Needed: the beam inside a robot's right-hand rubber track. It joins three road rollers and a sliding idler fork to the hull. X is forward from the robot's middle, Z up from the ground, and widths are from the track's centre plane.

- Hull mounts: six M10 threads, faces 70 mm inboard, at (−270, 150), (−118, 98), (−118, 160), (0, 160), (100, 92), (252, 98). Screwed from outboard.
- Rollers: axle stacks 130 mm long, M10 at both ends, x −215, −20, 175, z 83.
- Fork: 129.6 mm wide, z 142 to 184. Slides 40 mm back and 12 mm forward. Two M10 clamp bolts cross it at x 166 and 265, z 154.
- Tension screw: z 167, head just behind x 72, turned from outboard. It thrusts on a 10 mm plate, a separate part, which is welded across the inside of the beam from x 72 to 82.
- Idler: 244 mm across, at (410, 150), moving with the fork.
- Load: 1,700 N upward at the idler axle.
- Room: x −320 to 350, z 46 to 254.
- Mud and stones. 3 a year.

Rollers and fork both need support on two sides, so I fold 5 mm S235 into a channel, open downward. Its legs are 130 mm apart inside, to match the roller stacks, and reach from z 66 to 196. A gooseneck punch clears the deep legs.

The inboard leg has six 12 mm holes for the hull screws. Opposite each, a 28 mm hole in the outboard leg lets a socket through. A 42 × 58 mm window there admits the tensioning spanner.

The clamp bolts pass through slots 62 × 11 mm, which give the whole 52 mm of fork travel. The legs can flex inward and grip the fork.

I cut the web away ahead of x 245. With the fork fully back, the idler's rim reaches about x 256 at that height and would hit it.

At the front hull mount the kerb load gives 1,700 × 170 mm = 289 Nm with the fork fully forward. Over the two drilled and slotted legs that is under 20 MPa.

The twist is harder on the beam. The hull holds only the inboard leg, 70 mm from the load, so 1,700 × 70 mm = 119 Nm also bends that leg's 5 mm plate sideways at the mounts. If the front mount took it all, over some 90 mm of plate, that would be about 320 MPa, past the 235 MPa at which S235 yields. The other mounts take a share that I haven't worked out. So the first beam, bolted to its hull, gets 1,700 N upward at the idler axle before more are made, and its leg mustn't stay bent.

The part in CadQuery (millimetres):

```python
"""Right track beam."""

import cadquery as cq

AXLE_Z = 150
WHEEL_R = 122
ROLLER_R = 55
ROLLER_XS = (-215, -20, 175)
ROLLER_Z = AXLE_Z - WHEEL_R + ROLLER_R
BEAM_T, BEAM_HALF, BEAM_LOW, BEAM_TOP = 5, 65, 66, 196  # track beam and its inside half width
BOSSES = ((-270, 150), (-118, 98), (-118, 160), (0, 160), (100, 92), (252, 98))  # where a beam is bolted to the hull
FORK_TOP = 184
FORK_Z, SLACKEN, TAKE_UP = 167, 40, 12  # tension screw, set to 1 kN a run
CLAMP_XS, CLAMP_Z = (166, 265), 154  # two bolts then squeeze the beam onto the fork, 7 kN of grip each
THRUST_X = 72

out = BEAM_HALF + BEAM_T

channel = (
    cq.Workplane(origin=(0, 0, BEAM_LOW))
    .box(600, 2 * out, BEAM_TOP - BEAM_LOW, centered=(True, True, False))
    .edges("|X and >Z")
    .fillet(2 * BEAM_T)
)
inside = (
    cq.Workplane(origin=(0, 0, BEAM_LOW))
    .box(600, 2 * BEAM_HALF, BEAM_TOP - BEAM_T - BEAM_LOW, centered=(True, True, False))
    .edges("|X and >Z")
    .fillet(BEAM_T)
)

profile = (
    cq.Workplane("XZ")
    .polyline([(-300, BEAM_TOP + 5), (-300, 110), (-250, BEAM_LOW), (272, BEAM_LOW), (300, 125), (300, FORK_TOP - 2),
               (245, FORK_TOP - 2), (245, BEAM_TOP + 5)])
    .close()
    .extrude(out + 1, both=True)
    .edges("|Y")
    .edges(cq.selectors.BoxSelector((-301, -1, BEAM_LOW - 1), (301, 1, 126)))
    .fillet(15)
    .edges(cq.selectors.NearestToPointSelector((300, 0, FORK_TOP - 2)))
    .fillet(5)
    .edges(cq.selectors.NearestToPointSelector((245, 0, FORK_TOP - 2)))
    .fillet(3)
)

roller_holes = (
    cq.Workplane("XZ")
    .pushPoints([(x, ROLLER_Z) for x in ROLLER_XS])
    .circle(11 / 2)
    .extrude(out, both=True)
)
clamp_slots = (
    cq.Workplane("XZ")
    .pushPoints([(x + (TAKE_UP - SLACKEN) / 2, CLAMP_Z) for x in CLAMP_XS])
    .rect(SLACKEN + TAKE_UP + 10, 11)
    .extrude(out, both=True)
    .edges("|Y")
    .fillet(5)
)
bolt_holes = cq.Workplane("XZ", origin=(0, out, 0)).pushPoints(BOSSES).circle(12 / 2).extrude(BEAM_T)
socket_holes = (  # for the socket
    cq.Workplane("XZ", origin=(0, -BEAM_HALF, 0)).pushPoints(BOSSES).circle(28 / 2).extrude(BEAM_T)
)
spanner_window = (  # for the tensioning spanner
    cq.Workplane("XZ", origin=(0, -BEAM_HALF, 0))
    .center(THRUST_X - 21, FORK_Z - 22)
    .rect(42, 58)
    .extrude(BEAM_T)
    .edges("|Y")
    .fillet(6)
)

result = (
    channel.cut(inside)
    .intersect(profile)
    .cut(roller_holes)
    .cut(clamp_slots)
    .cut(bolt_holes)
    .cut(socket_holes)
    .cut(spanner_window)
)
```
